A robot's turret may turn a full circle only if its end stop moves along a little; this is the piece that moves. It slides ±11.5° in a greased track between radii 300 and 350 about the turret's axis. Heights count from the track's floor. The track's walls are 11 high, and the casting goes on inward at that height. A dog on the turret pushes from either side, between radii 264 and 279 and heights 18 and 64; a reducer fills everything inside radius 260. A keeper plate lies at height 62 beyond radius 336. At each end of the slide a 42 mm buffer waits 39 high, 311 mm out, square to the ±30° radius and 77 mm short of it. Contact with the dog may span ±3.5° at most. In a crash the dog pushes with 170 kN. Yearly need: 600.

The dog pushes inside the track, so the piece is a curved shoe with a nose that reaches inward over the track's edge. The shoe is 14 mm high and spans ±8° plus 10 mm at each end, with 0.3 mm of play to each wall, so it can't cock and jam.

The nose starts at radius 264, 4 mm clear of the reducer, and stands from 15 to 61 high: 4 above the casting and 1 below the keeper. Where it leaves the shoe it is about 37 wide and 46 high. There 170 kN, 29 mm out, gives 170,000 × 29 / (46 × 37² / 6) = 470 MPa. That rules out iron or mild steel. I take 42CrMo4, quenched and tempered to a yield of about 650, milled from flat bar from both sides.

Beyond radius 297 the web flares, so that each flank meets its buffer flat at the end of the slide.

The model, in CadQuery:

```python
"""Trailing stop. The turret's axis is z, and the track's floor lies at z = 250."""

import math
import cadquery as cq


def polar(r, angle):
    return r * math.cos(math.radians(angle)), r * math.sin(math.radians(angle))


def moved(points, u0, v0, angle=0):
    (c, s) = polar(1, angle)
    return [(u0 + c * u - s * v, v0 + s * u + c * v, *rest) for u, v, *rest in points]


def mirrored(half):
    """A closed outline from the half that lies above its first axis."""
    return half + [(u, -v, *rest) for u, v, *rest in reversed(half) if v]


def bent(inner, outer, half, run, radius):
    """A strip that is bent about the origin, half degrees to each side of the first axis, and runs on straight at both ends."""
    far = 1 / math.cos(math.radians(half))
    return mirrored([(outer * far, 0, outer), *moved([(outer, run, radius), (inner, run, radius)], 0, 0, half), (inner * far, 0, inner)])


J1_TRAVEL = (-180, 180)
FLOAT = 1
J1_REDUCER_D = 520
BOX_HEIGHT = 235
OVERRUN = 2
DOG_ANGLE = 6
NOSE_ANGLE = 3.5
TRAIL = J1_TRAVEL[1] + OVERRUN - 180 + DOG_ANGLE + NOSE_ANGLE
STOP_REACH = J1_REDUCER_D / 2 + 4
HOUSING_Z = (BOX_HEIGHT - 3, 261, 312)
TRACK = (300, 350)
TRACK_Z = 250
TRACK_PLAY = 0.3
CUP_ANGLE = 30
CUP_X = 311
BUFFER_Y = -77
SHOE = bent(TRACK[0] + TRACK_PLAY, TRACK[1] - TRACK_PLAY, 8, 10, 6)
SHOE_TOP, NOSE_Z, WEB_TOP = 264, 265, HOUSING_Z[2] - FLOAT
WEB_KNEE = BUFFER_Y / math.tan(math.radians(NOSE_ANGLE + TRAIL - CUP_ANGLE))
WEB = mirrored([*moved([(CUP_X + 28, BUFFER_Y, 3), (WEB_KNEE, BUFFER_Y, 10)], 0, 0, CUP_ANGLE - TRAIL), (STOP_REACH, STOP_REACH * math.tan(math.radians(NOSE_ANGLE)), 2)])


def rounded(points):
    """For each corner (u, v, radius): where its arc starts, its middle, and where it ends."""
    arcs = []
    for before, here, after in zip(points[-1:] + points[:-1], points, points[1:] + points[:1]):
        p, radius = cq.Vector(*here[:2]), here[2]
        a, b = (cq.Vector(*before[:2]) - p).normalized(), (cq.Vector(*after[:2]) - p).normalized()
        half, inward = math.acos(a.dot(b)) / 2, (a + b).normalized()
        centre = p + inward * (radius / math.sin(half))
        arcs.append((p + a * (radius / math.tan(half)), centre - inward * radius, p + b * (radius / math.tan(half))))
    return arcs


def prism(points, start, end):
    """Extrudes an outline of straight sides with rounded corners from one height to another."""
    arcs = rounded(points)
    last = arcs[-1][2]
    sketch = cq.Workplane("XY", origin=(0, 0, start)).moveTo(last.x, last.y)
    for first, middle, final in arcs:
        sketch = sketch.lineTo(first.x, first.y).threePointArc((middle.x, middle.y), (final.x, final.y))
    return sketch.close().extrude(end - start)


stop = (
    prism(WEB, SHOE_TOP, NOSE_Z)
    .intersect(prism(SHOE, SHOE_TOP, NOSE_Z))
    .union(prism(SHOE, TRACK_Z, SHOE_TOP))
    .union(prism(WEB, NOSE_Z, WEB_TOP))
)

result = stop
```
